When a lifting toe is loaded near the floor, its upright steel plate leans back against the jack's fixed cheeks of anodised aluminium, and a strip near each side edge of the plate has to take that contact, about 4 kN on its lowest part, sliding at 10 mm/s with grease. With x forward and z up from the floor datum, the plate's back is at x = −36, spans z = 57 to 184 and has M5 screw holes at z = 80, 111 and 142, whose screws end at x = −45.5; the cheek's face is at x = −46.2 and ends at z = 117, while the toe rises by 210 mm. Sideways there are 14.5 mm between the moving mast and the plate's edge. A guard block on top is held by an M4 screw at x = −40.5; 120 strips are needed a year.

The strip should wear before the cheek's anodised layer does, so it is phosphor bronze, milled from bar.

It is 10 mm thick, which leaves 0.2 mm to the cheek: free when unloaded, in contact as soon as the plate leans. The width is 14 mm, which stays 0.5 clear of the mast. If only the lowest 20 mm bear, of which a lead-in takes 2, the pressure is 4,000 / (18 x 14) = 16 MPa.

It runs the plate's full 127 mm, up to the guard. Contact can continue for the first 60 mm of the toe's rise, until the strip's lower end passes the cheek's top edge. On the way down that end must slide back over the edge, with 0.2 mm to spare at most and less when the loaded plate leans. A square end can catch there and hang up the load. The lower end therefore has a lead-in on the sliding face, 1 mm deep and 2 mm high, which brings it back over the edge from a lean of up to 0.2 + 1 = 1.2 mm. Three M5 threads go right through on the centre line. The screws come from the plate's front and end 0.5 mm short of the sliding face, so no head has to be sunk into it. An M4 thread in the top end takes the guard's screw.

CAD program (build123d, mm):

```python
"""Wear strip. Drawn with the height above the floor along x, and z forward from the sliding face, which lies at the brief's x = -46."""

from math import radians, tan
from build123d import *

FACE_HALF = 76
EDGE_V = 69
BASE_FRONT = -46
FACE_BACK = -36
FACE_FRONT = -24
GUARD_TOP = 190
FACE_TOP = 184
NECK_TOP = 57
X = Vector(1, 0, 0)
Y = Vector(0, 1, 0)
CUT = Mode.SUBTRACT


def outline(*corners):
    """A polygon; a corner with a third number is rounded by that radius."""
    with BuildSketch() as sketch:
        Polygon(*[corner[:2] for corner in corners], align=None)
        for u, v, *radius in corners:
            if radius and radius[0]:
                fillet(sketch.vertices().sort_by_distance((u, v, 0))[0], radius[0])
    return sketch.sketch


def oblong(u0, u1, v0, v1, radius=0):
    return outline((u0, v0, radius), (u1, v0, radius), (u1, v1, radius), (u0, v1, radius))


def slab(across, start, end, sketch, mode=Mode.ADD):
    """Extrudes a sketch across "x" (drawn in y, z), "y" (in x, z), "z" (in x, y) or a plane."""
    plane = {"x": Plane.YZ, "y": Plane.XZ, "z": Plane.XY}[across] if isinstance(across, str) else across
    way = Y if plane is not across and across == "y" else plane.z_dir
    extrude(Pos(way * start) * plane.location * sketch, end - start, dir=way, mode=mode)


def spun(*profile):
    """A solid of revolution about z, from (diameter, z) corners."""
    return Solid.revolve((Plane.XZ * outline(*[(d / 2, *rest) for d, *rest in profile])).face(), 360, Axis.Z)


def rod(d, z0, z1, bore=0, lead=0):
    """A cylinder or tube along z, with lead-in chamfers outside."""
    wall = [(d - 2 * lead, z0), (d, z0 + lead), (d, z1 - lead), (d - 2 * lead, z1)] if lead else [(d, z0), (d, z1)]
    return spun((bore, z0), *wall, (bore, z1))


def facing(point, way, across=None):
    return Plane(point, x_dir=across, z_dir=way).location


def sink(places, cutter):
    add([place * cutter for place in places], mode=CUT)


def drill_point(d, depth):
    return [(d, -depth), (0, -depth - d / 2 / tan(radians(70)))]


def tapped_hole(d, pitch, depth):
    core = round(d - pitch, 1)
    return spun((0, 0), (d, 0), (d, -depth), (core, -depth), *drill_point(core, depth + 2 * pitch))


PITCH = {3: 0.5, 4: 0.7, 5: 0.8, 6: 1, 8: 1.25, 10: 1.5}
CLEARANCE = {2.9: 3.4, 3: 3.4, 4: 4.5, 5: 5.5, 6: 6.6, 8: 9, 10: 11}
COUNTERBORE = {3: 6.5, 4: 8, 5: 10, 6: 11, 8: 15, 10: 18}
CLINCH = {3: (4.2, 6.3, 1.5), 4: (5.4, 7.9, 2)}  # shank, body, height
CAP = "Cap screw"
SUNK = "Countersunk screw"
TAPPING = "Tapping screw"


class Screws:
    """A row of like screws. Each place is a head's seat, with z pointing out of the work."""

    def __init__(self, kind, d, length, way, points):
        self.kind, self.d, self.length, self.way = kind, d, length, Vector(way)
        self.places = [facing(point, way) for point in points]
        self.name = f"{kind} {'' if kind == TAPPING else 'M'}{d}x{length}"

    def clear(self, head=0, wide=False):
        """Cuts the clearance holes, with their countersinks, or with counterbores of the depth `head`.

        Wide holes take up the tolerance of bent sheet, and let it slide when the frame flexes.
        """
        hole, depth = CLEARANCE[self.d + wide], self.length
        if self.kind == SUNK:
            mouth = [(0, 0), (2.24 * self.d, 0), (hole, (hole - 2.24 * self.d) / 2)]
        elif head:
            mouth = [(0, head), (COUNTERBORE[self.d], head), (COUNTERBORE[self.d], 0), (hole, 0)]
        else:
            mouth = [(0, 0), (hole, 0)]
        sink(self.places, spun(*mouth, (hole, -depth), (0, -depth)))

    def tap(self, through=0):
        """Cuts the tapped holes: blind, or through to that distance from the seat."""
        pitch = PITCH[self.d]
        sink(self.places, rod(self.d, -through, 0) if through else tapped_hole(self.d, pitch, self.length + 1.6 * pitch))

    def clinch(self):
        """Cuts the holes for self-clinching nuts."""
        sink(self.places, rod(CLINCH[self.d][0], -self.length, 0))

    def threads(self, grip):
        """The tapped holes of a bought unit that lies `grip` under the heads."""
        ends = [[tuple(place.position - self.way * far) for far in (grip, self.length + 1.6 * PITCH[self.d])] for place in self.places]
        return [{"male": False, "d": self.d, "pitch": PITCH[self.d], "from": a, "to": b} for a, b in ends]


STRIP_Z = (80, 111, 142)
STRIP_LEAD = (2, 1)  # the lead-in at the lower end: height, depth
TOE_GUARD, TOE_GUARD_X = (FACE_FRONT - BASE_FRONT, (-5.5, 5.5)), (FACE_FRONT + BASE_FRONT) / 2

thick = FACE_BACK - BASE_FRONT
with BuildPart() as strip:
    slab("z", 0, thick, oblong(NECK_TOP, FACE_TOP, EDGE_V - FACE_HALF, FACE_HALF - EDGE_V))
    high, deep = STRIP_LEAD  # the end slides back over the cheek's top edge under load
    slab("y", EDGE_V - FACE_HALF, FACE_HALF - EDGE_V, outline((NECK_TOP, 0), (NECK_TOP + high, 0), (NECK_TOP, deep)), CUT)
    sink([Pos(z, 0, 0) for z in STRIP_Z], rod(5, 0, thick))
    Screws(CAP, 4, 10, X, [(GUARD_TOP - 4, 0, TOE_GUARD_X + TOE_GUARD[1][0] - BASE_FRONT)]).tap()

result = strip.part
```
